- Fixed track of a loader's level axis, bolted along its length to a girder. Datum: middle of the girder's flat top; y across, z up.
- Girder bolts: M8, in rows at y = ±80.
- Two rails, 20 mm wide and 2,400 mm long: centres y = ±74, undersides z = 50, M5 every 60 mm.
- Rack 24 x 24 x 2,250 mm: underside z = 17, back face y = 48.5, M6 every 125 mm at y = 40.5.
- End plates: M8 at (±98, 42) and (±59, 11).
- Carriage: 380 mm long, 2,020 mm of travel, 15 mm buffers at each end. Its plate passes at z = 80 and its guide blocks reach y = ±96.
- A 57 mm pinion turns about y = 0, down to z = 19.
- One block presses with 2.5 kN or lifts with 1.3 kN.
- Cable brackets attach at both sides. Coolant mist.
- 150 a year.

The girder carries the bending, so this can be a low tray, 220 x 75 mm and 2,430 mm long. A year's need is about 365 m of one section, enough for an extrusion die. Milling each from solid would start with 108 kg.

6063-T6 extrudes well into hollow shapes. The floor is 17 mm thick with three chambers, and the rail pedestals are hollow too.

T-slots under rails and rack take threaded strips, which saves tapping 98 holes in soft aluminium. The seats are milled after extrusion, because the rails copy them. The rear rail lies against a 2 mm shoulder. The front shoulder stands 0.3 mm clear, so that rail can be set parallel.

Size 8 slots underneath take the girder's bolts at any spacing. The same slot runs along each side for brackets, and the rear wall has eleven M5 holes 200 mm apart. The end ports are tapped M8, 24 mm deep.

The model, in FreeCAD:

```python
"""Beam."""

import FreeCAD as App
import Part
from FreeCAD import Vector

CORE = {5: 4.2, 6: 5, 8: 6.8, 10: 8.5}  # tap drills
TAP_DEEP = 22  # usual depth of M8 threads; the end ports are tapped 2 mm deeper
RAIL_W = 20
RACK_HOLE_BACK = 8
RAIL_SLOT = (5.6, 3, 13, 7)  # these two are extruded shut and milled open with their seats; the room lets the strip follow the opening
RACK_SLOT = (6.6, 3, 15, 7.5)
MOUNT_SLOT = (8.2, 4.5, 16.4, 7.7)  # takes the nuts of slot 8 profiles
VOID_R = 2
BEAM_L, BEAM_W, BEAM_H = 2430, 220, 75
BEAM_WALL, BEAM_FLOOR = 10, 17
TROUGH_W = 112
RAIL_Y, RAIL_SEAT, SHOULDER = 74, 50, 2
RAIL_FLOAT = 0.3  # the rear rail lies against its shoulder, the front one is set parallel to it
RACK_BACK_Y, LEDGE_H = 48.5, 23  # the ledge that the rack lies against
SIDE_SLOT_Z, GROOVE_Z, GROOVE_W = 15, (33, 52), 2
FOOT_SLOT_Y = 80
BEAM_PORTS = [(side * y, z) for side in (-1, 1) for y, z in ((98, 42), (59, 11))]  # screw ports
PEDESTAL_VOID = [(60, 19), (68, 19), (71, 16), (94, 16), (94, 27), (106, 27), (106, 34), (90, 34), (88, 36), (60, 36)]
FLOOR_VOIDS, FLOOR_VOID_W, FLOOR_VOID_H = (-38, -10, 18), 24, 9
TRAY_HOLES, TRAY_HOLE_Z = [200 * k for k in range(-5, 6)], 63  # M5 in the rear wall
X_RACK_SLOT_Y = RACK_BACK_Y - RACK_HOLE_BACK


def prism(points):
    """Extrudes a (y, z) outline over the beam's length."""
    corners = [Vector(-BEAM_L / 2, y, z) for y, z in points]
    return Part.Face(Part.makePolygon(corners + corners[:1])).extrude(Vector(BEAM_L, 0, 0))


def long_edges(shape):
    return [e for e in shape.Edges if e.BoundBox.XLength > BEAM_L / 2]


def t_slot(at, turn, slot):
    """A T-slot along the beam; unturned, it opens toward +z."""
    opening, lip, wide, deep = slot
    a, b = opening / 2, wide / 2
    shape = prism([(-a, 1), (-a, -lip), (-b, -lip), (-b, -lip - deep), (b, -lip - deep), (b, -lip), (a, -lip), (a, 1)])
    shape.Placement = App.Placement(Vector(0, *at), App.Rotation(Vector(1, 0, 0), turn))
    return shape


def beam_extrusion():
    """The beam's extruded section, with the rail and rack seats milled."""
    wall, trough, rail_edge = BEAM_W / 2 - BEAM_WALL, TROUGH_W / 2, RAIL_Y + RAIL_W / 2
    seat, shoulder = RAIL_SEAT, RAIL_SEAT + SHOULDER
    body = prism([
        (-BEAM_W / 2, 0), (BEAM_W / 2, 0), (BEAM_W / 2, BEAM_H), (wall, BEAM_H), (wall, shoulder), (rail_edge, shoulder), (rail_edge, seat),
        (trough, seat), (trough, LEDGE_H), (RACK_BACK_Y, LEDGE_H), (RACK_BACK_Y, BEAM_FLOOR), (-trough, BEAM_FLOOR), (-trough, seat),
        (-rail_edge - RAIL_FLOAT, seat), (-rail_edge - RAIL_FLOAT, shoulder), (-wall, shoulder), (-wall, BEAM_H), (-BEAM_W / 2, BEAM_H)])
    body = body.makeFillet(1, [e for e in long_edges(body) if e.CenterOfMass.z < 0.01 or e.CenterOfMass.z > BEAM_H - 0.01])

    cuts = [t_slot((X_RACK_SLOT_Y, BEAM_FLOOR), 0, RACK_SLOT)]
    for side in (-1, 1):
        cuts.append(t_slot((side * RAIL_Y, RAIL_SEAT), 0, RAIL_SLOT))
        cuts.append(t_slot((side * FOOT_SLOT_Y, 0), 180, MOUNT_SLOT))
        cuts.append(t_slot((side * BEAM_W / 2, SIDE_SLOT_Z), -90 * side, MOUNT_SLOT))
        for z in GROOVE_Z:
            y, r = side * BEAM_W / 2, GROOVE_W / 2
            cuts.append(prism([(y + r, z), (y, z + r), (y - r, z), (y, z - r)]))

    voids = [prism([(side * y, z) for y, z in PEDESTAL_VOID]) for side in (-1, 1)]
    for y in FLOOR_VOIDS:
        corner = Vector(-BEAM_L / 2, y - FLOOR_VOID_W / 2, (BEAM_FLOOR - FLOOR_VOID_H) / 2)
        voids.append(Part.makeBox(BEAM_L, FLOOR_VOID_W, FLOOR_VOID_H, corner))
    cuts += [void.makeFillet(VOID_R - 0.5, long_edges(void)) for void in voids]

    for y, z in BEAM_PORTS:
        cuts.append(Part.makeCylinder(CORE[8] / 2, BEAM_L, Vector(-BEAM_L / 2, y, z), Vector(1, 0, 0)))
    return body.cut(cuts)


holes = [Part.makeCylinder(8 / 2, TAP_DEEP + 2, Vector(end * BEAM_L / 2, y, z), Vector(-end, 0, 0))
         for end in (-1, 1) for y, z in BEAM_PORTS]
holes += [Part.makeCylinder(5 / 2, BEAM_WALL + 1, Vector(x, BEAM_W / 2, TRAY_HOLE_Z), Vector(0, -1, 0))
          for x in TRAY_HOLES]
beam = beam_extrusion().cut(holes)

result = beam
Part.show(result)
```
